Twelve of these go into each servo motor, four in series a phase, so 144,000 a year.

The coil sits on an insulated tooth 15 mm wide and 72 mm long. Liners add 0.25 mm on each side, and saddles 5.5 mm at each end. Radially it has 53.85 to 69.95 mm from the motor's axis. The next coil's space begins at the 15° line, less 0.25 mm for a separator. End walls allow 14.5 mm above the stack.

Both ends of the wire must leave at the rear and pass a 2 mm board that starts 16.5 mm from the stack. Its holes are 1.9 mm across, at (71.1, 8.6) and (63.6, 15.7) from the axis, x along the tooth.

The phase carries 16.5 A continuously and 40.5 A at peak, when the motor must give 71.1 N m. Each turn then adds about 0.048 N m/A. At low current it adds 0.051, and the voltage allows 2.2 N m/A.

Peak torque needs 71.1 / 40.5 = 1.76 N m/A, and 1.76 / 0.048 gives 36.6 turns. I take 37; at low current they make 1.9 N m/A, under the 2.2 that the voltage allows.

The wire is enamelled copper, 1.6 mm bare and 1.66 mm outside, at 16.5 / 2.01 = 8.2 A/mm². It is laid at 1.78 mm pitch, so nine places fill 16.0 of the 16.1 mm of depth.

There are five layers. The fourth leaves out the place nearest the bore and the fifth uses only the four at the yoke, because the space narrows toward the bore. The ends build up to 14.3 mm above the stack, inside the walls.

The wire steps sideways only in the bends over the tooth's ends, so the runs in the slot stay straight. It comes in behind the slot and leaves from the last layer. Both leads stand 1.5 mm through the board for soldering.

The model, in FreeCAD:

```python
"""Coil. Straight runs and quarter bends, end to end; a bend that steps sideways is a quarter of a helix.

x runs from the motor's axis out along the tooth; z = 0 is the middle of the stack, and the rear is at -z.
Only STACK_FRONT, STACK_MID, STACK_REAR and RING_Z count from the motor's mounting face, 72 mm in front of that middle.
"""

import math
import FreeCAD as App
import Part
from FreeCAD import Vector

SHEET = 0.5
LAYERS = 144
STACK_FRONT, STACK_L = -36, SHEET * LAYERS
STACK_REAR, STACK_MID = STACK_FRONT - STACK_L, STACK_FRONT - STACK_L / 2
TOOTH_W = 15
SLOT_IN = 53.6
LINER_T = 0.25
SADDLE_H = 5.5
CAP_OUT_H = 16.5
COPPER_D, ENAMEL, WIRE_PITCH, WIRE_BEND = 1.6, 0.03, 1.78, 3.3
WIRE = COPPER_D + 2 * ENAMEL
WINDING = ((8, 0), (0, 8), (8, 0), (1, 8), (8, 5))  # first and last place of each layer: 37 turns
LEAD_PLACE = 9.2  # where the wire comes in, behind the slot
RING_T = 2
LEAD_PROUD = 1.5
RING_Z = STACK_REAR - CAP_OUT_H


def wire_at(side, layer, place):
    """Where a straight run of wire lies in the slot."""
    return SLOT_IN + LINER_T + WIRE_PITCH * (place + 0.5), side * (TOOTH_W / 2 + LINER_T + WIRE / 2 + WIRE_PITCH * layer)


COIL_START, COIL_END = wire_at(1, 0, LEAD_PLACE), wire_at(1, len(WINDING) - 1, WINDING[-1][1])


def coil_bends():
    """The wire's ends and its quarter bends: start, end, heading in and out, radius.
    It steps sideways in the bends, each layer at the other end of the tooth; both leads leave at the rear."""
    runs = [(1, 0, LEAD_PLACE)]
    for layer, (first, last) in enumerate(WINDING):
        way = 1 if last > first else -1
        for place in range(first, last + way, way):
            for _ in range(1 if layer and place == first else 2):
                runs.append((-runs[-1][0], layer, place))
    bends, along, lead = [], Vector(0, 0, 1), RING_Z - RING_T - LEAD_PROUD - STACK_MID
    for old, new in zip(runs, runs[1:]):
        (x0, y0), (x1, y1) = wire_at(*old), wire_at(*new)
        r0, r1 = WIRE_BEND + WIRE_PITCH * old[1], WIRE_BEND + WIRE_PITCH * new[1]
        z = new[0] * (STACK_L / 2 + SADDLE_H + WIRE / 2 + WIRE_PITCH * new[1])
        across, back = Vector(0, new[0], 0), Vector(0, 0, -new[0])
        x = x0 + (x1 - x0) / 5
        bends.append((Vector(x0, y0, z) - along * r0, Vector(x, y0, z) + across * r0, along, across, r0))
        bends.append((Vector(x, y1, z) - across * r1, Vector(x1, y1, z) + back * r1, across, back, r1))
        along = back
    return Vector(*COIL_START, lead), bends, Vector(*COIL_END, lead)


def wire_section(at, heading):
    x_dir = Vector(1, 0, 0)
    circle = Part.makeCircle(WIRE / 2)
    circle.Placement = App.Placement(at, App.Rotation(x_dir, heading.cross(x_dir), heading, "ZXY"))
    return Part.Wire(circle)


def quarter_helix(centre, into, out, radius, rise):
    """A quarter turn from heading into to heading out, with an even rise along its axis."""
    axis, steps = into.cross(out), 16
    points = []
    for i in range(steps + 1):
        angle = math.pi / 2 * i / steps
        points.append(centre - out * (radius * math.cos(angle)) + into * (radius * math.sin(angle)) + axis * (rise * i / steps))
    slope = axis * (rise / (math.pi / 2))
    curve = Part.BSplineCurve()
    curve.interpolate(Points=points, InitialTangent=into * radius + slope, FinalTangent=out * radius + slope)
    return Part.Wire(curve.toShape())


start, bends, end = coil_bends()
lengths, reached = [], start
for first, last, into, out, radius in bends:
    centre, axis = first + out * radius, into.cross(out)
    rise = (last - first).dot(axis)
    lengths.append(wire_section(reached, into).extrude(first - reached))
    if rise:
        sweep = Part.BRepOffsetAPI.MakePipeShell(quarter_helix(centre, into, out, radius, rise))
        sweep.setBiNormalMode(axis)
        sweep.add(wire_section(first, into))
        sweep.build()
        lengths.append(sweep.shape())
    else:
        lengths.append(wire_section(first, into).revolve(centre, axis, 90))
    reached = last
lengths.append(wire_section(reached, out).extrude(end - reached))
skin = [face for length in lengths for face in length.Faces]
caps = [Part.Face(wire_section(start, bends[0][2] * -1)), Part.Face(wire_section(end, out))]
coil = Part.Compound(caps + skin)
coil.sewShape(0.001)

result = Part.makeSolid(coil.Shells[0])
if not result.isValid():
    result.fix(1e-6, 1e-6, 0.01)
Part.show(result)
```
